When fault current magnetises a yoke, this lever swings to it and knocks a breaker's trip bar. The origin is its 2.4 mm pivot pin, with x away from the yoke and y toward the trip bar's axis. The yoke's two legs are 19.4 mm apart over their outer faces and carry the pin. Their pole edges run from (3.3, -3.8) to (-1.2, -36), and the lever must close flat on them after turning 8°.

At y = -24.5 a 3.8 mm stud passes through on the centre line. Its head stops the lever's far face at x = 5.3, and a 6 mm spring round it pushes outward with 1 N. The trip bar's blade stands at x = 5.95. It is to be struck at y = 18 with up to 3 N. A 2 mm screw runs along x on the centre line, at y = 15. We build 60,000 a year.

The lever is part of the magnetic circuit, so it is mild steel, 1.5 mm thick, pierced and bent in a progressive die and zinc plated. A flat plate 19 mm wide meets the legs' edges down to y = -36. Its inner face is 3.8 mm from the pin, which lets it close flat after 8°. Two ears, bent to a 0.75 mm inner radius, pass outside the yoke with about 0.75 mm to spare on each side and take the pin in 2.5 mm holes.

A 5 mm hole clears the stud but not the spring, which bears on the plate around it. Above y = 8 only a strip 5.5 mm wide continues to y = 18. It starts 4 mm off the centre line, so it misses the screw. Its end moves about 2.4 mm, of which 0.65 mm is the gap to the blade. It can be bent to set that gap.

The part in build123d (millimetres):

```python
"""Armature. Hangs on two ears. Its tail, bent to set the gap, strikes the trip bar; the gap stud passes through its hole."""

from build123d import *

GAP = 0.2
PAD_W = 22.6
BIMETAL_Y = (16, 71)
RIVET_YS = (20.5, 27.5)
ARMATURE = Vector(-51.2, 52)
ARMATURE_T = 1.5
ARMATURE_OFF = 3.8
ARMATURE_Z = 11.2
STRIKE_Y = 70  # where the armature's tail strikes the trip bar, in the breaker's coordinates; ARMATURE is the pin's place in them
ARMATURE_PATH = [(-5, -ARMATURE_Z), (ARMATURE_OFF + ARMATURE_T / 2, -ARMATURE_Z),
                 (ARMATURE_OFF + ARMATURE_T / 2, ARMATURE_Z), (-5, ARMATURE_Z)]
ARMATURE_HOLE = 2.5
CUT = Mode.SUBTRACT
KEEP = Mode.INTERSECT


def to_rear(y):
    """Plan at height y, (X, Z), facing -Y."""
    return Plane.XZ.offset(-y)


def discs(d, *places, mode=Mode.ADD):
    with Locations(*places):
        Circle(d / 2, mode=mode)


def strip(path, thickness, radius):
    """Section of a bent strip along its centre line; radius is the inner one."""
    with BuildSketch() as section:
        with BuildLine():
            FilletPolyline(*path, radius=radius + thickness / 2)
        trace(line_width=thickness)
    return section.sketch


def rounded(*corners):
    """Outline through corners (x, y, radius)."""
    with BuildSketch() as outline:
        Polygon(*[corner[:2] for corner in corners], align=None)
        for x, y, radius in corners:
            if radius:
                fillet(outline.vertices().sort_by_distance((x, y, 0))[0], radius)
    return outline.sketch


foot, top, half = BIMETAL_Y[0] - ARMATURE.Y, STRIKE_Y - ARMATURE.Y, ARMATURE_Z - ARMATURE_T - GAP
inside = Plane.ZY.offset(-ARMATURE_OFF)
with BuildPart() as armature:
    with BuildSketch(to_rear(0)):
        add(strip(ARMATURE_PATH, ARMATURE_T, ARMATURE_T / 2))
    extrude(amount=4, both=True)
    with BuildSketch():
        add(rounded((-3.6, -4, 3), (6, -4, 0), (6, 4, 0), (-3.6, 4, 3)))
        Circle(ARMATURE_HOLE / 2, mode=CUT)
    extrude(amount=PAD_W, both=True, mode=KEEP)
    with BuildSketch(inside):
        add(rounded((-half, foot, 1), (half, foot, 1), (half, top, 1), (4, top, 1), (4, 8, 2), (-half, 8, 1)))
        discs(5, (0, RIVET_YS[1] - ARMATURE.Y), mode=CUT)
    extrude(amount=-ARMATURE_T)

result = armature.part
```
